Each jaw of a demolition cutter swings 33.6° on this pin, which passes through 80 mm bores in two frame plates, 49.8 mm thick and 93 mm apart, and through two jaw bushes that lie 4 to 43 mm to each side of the middle, with grease grooves 23.5 mm from it. In front it takes a 38 mm high nut, M64 x 2; behind, the plate offers six M10 threads on a 122 mm circle and an 8.5 mm hole on that circle, straight above the bore's axis and 90° from a thread. A hard cut loads it with about 1,000 kN, roughly level or sloping, and it must be greased daily from either end through M10 x 1 nipples safe from rubble. Build 200 a year.

At 1,000 kN each side carries 500 kN. Between the middles of frame bore and bush that acts at 47.9 mm: 24 kN m, or 476 MPa in an 80 mm pin. Tempered 42CrMo4, which yields at about 650 MPa, carries this. The journal is turned, hardened and ground to 79.95 mm, for 0.05 mm of play.

A 152 mm head, 16 mm thick, is screwed to the rear plate with six M10 screws, so the pin can't turn and wear the frame. A dowel hole on the same circle allows only one position. That keeps the grease outlets upright, away from the most heavily bent fibres.

The outlets are 5 mm wide and meet the bushes' grooves. A 9 mm drilling feeds each from its own end, and the nipples sit in recesses 14 mm deep. The journal ends 4 mm inside the front plate, so the nut can seat on the plate before it reaches the shoulder.

The model, in FreeCAD:

```python
"""Pivot pin. It lies along z, with z = 0 midway between the frame plates, the nut's end in front at +z, and +y up."""

import FreeCAD as App
import Part
from FreeCAD import Vector

M10_CLEAR, M10_COUNTERBORE, M10_HEAD = 11, 18, 10
M10_FINE_D, M10_FINE_DRILL = 10, 9
LEAD_IN = 1
SINK = 0.3
PIVOT_D = 80
FRAME_GAP, PIVOT_PLAY = 46.5, 0.05  # half the gap between the frame plates; the pin's play in its bores, over the diameter
FRAME_T = 49.8
PIVOT_FLANGE_D = 152
PIVOT_FLANGE_T = 16
PIVOT_SCREW_CIRCLE = 122
NUT_H = 38
PIVOT_THREAD = 64
NIPPLE_RECESS_D, NIPPLE_RECESS, NIPPLE_THREAD, GREASE_HOLE, GREASE_PAST = 22, 14, 8, 5, 4
FRAME_OUT = FRAME_GAP + FRAME_T
PIVOT_END, PIVOT_SHOULDER, PIVOT_GREASE = FRAME_OUT + NUT_H, FRAME_OUT - 4, 23.5
FLANGE_END = FRAME_OUT + PIVOT_FLANGE_T
DOWEL_D = 8
DOWEL_AT = (0, PIVOT_SCREW_CIRCLE / 2)

ORIGIN, X, Y, Z = Vector(0, 0, 0), Vector(1, 0, 0), Vector(0, 1, 0), Vector(0, 0, 1)


def turned(points):
    """A turned solid from the points (radius, z) of its half section."""
    outline = [Vector(r, 0, z) for r, z in points]
    return Part.Face(Part.makePolygon(outline + outline[:1])).revolve(ORIGIN, Z, 360)


def drilling(*steps, point=True):
    """What a stepped hole takes out: steps of (diameter, depth) down from z = 0, ending in a drill's point."""
    profile, top = [(0, 0)], 0
    for diameter, depth in steps:
        profile, top = profile + [(diameter / 2, -top), (diameter / 2, -depth)], depth
    return turned(profile + [(0, -top - point * 0.3 * steps[-1][0])])


def grease_way(end, outlet):
    """The nipple's recess and thread, and the drilling from a pin's end to below its outlet."""
    return drilling((NIPPLE_RECESS_D, NIPPLE_RECESS), (M10_FINE_D, NIPPLE_RECESS + NIPPLE_THREAD),
                    (M10_FINE_DRILL, end - outlet + GREASE_PAST))


thread_r, pivot_r, flange_r = PIVOT_THREAD / 2, (PIVOT_D - PIVOT_PLAY) / 2, PIVOT_FLANGE_D / 2
thread_groove_r, flange_groove_r = (PIVOT_THREAD - 3) / 2, (PIVOT_D - 1) / 2

pin = turned([
    (0, PIVOT_END),
    (thread_r - 2, PIVOT_END),
    (thread_r, PIVOT_END - 2),
    (thread_r, PIVOT_SHOULDER + 4),
    (thread_groove_r, PIVOT_SHOULDER + 4),
    (thread_groove_r, PIVOT_SHOULDER),
    (pivot_r - LEAD_IN, PIVOT_SHOULDER),
    (pivot_r, PIVOT_SHOULDER - LEAD_IN),
    (pivot_r, -FRAME_OUT + 4),
    (flange_groove_r, -FRAME_OUT + 4),
    (flange_groove_r, -FRAME_OUT),
    (flange_r - 0.5, -FRAME_OUT),
    (flange_r, -FRAME_OUT - 0.5),
    (flange_r, -FLANGE_END + 2),
    (flange_r - 2, -FLANGE_END),
    (0, -FLANGE_END),
])

for turn, end in ((0, PIVOT_END), (180, FLANGE_END)):
    way = grease_way(end, PIVOT_GREASE).translated(Vector(0, 0, end))
    pin = pin.cut(way.rotated(ORIGIN, X, turn))
    # upright, on the neutral axis of the cutting load
    outlet = Part.makeCylinder(GREASE_HOLE / 2, PIVOT_D / 2, Vector(0, 0, PIVOT_GREASE), Y)
    pin = pin.cut(outlet.rotated(ORIGIN, X, turn))

pin = pin.cut(Part.makeCylinder(DOWEL_D / 2, PIVOT_FLANGE_T + 2, Vector(*DOWEL_AT, -FLANGE_END - 1)))

screw = drilling((M10_COUNTERBORE, M10_HEAD + SINK), (M10_CLEAR, PIVOT_FLANGE_T), point=False)
screw = screw.translated(Vector(PIVOT_SCREW_CIRCLE / 2, 0, FLANGE_END)).rotated(ORIGIN, X, 180)
for k in range(6):
    pin = pin.cut(screw.rotated(ORIGIN, Z, k * 60))

result = pin
Part.show(result)
```
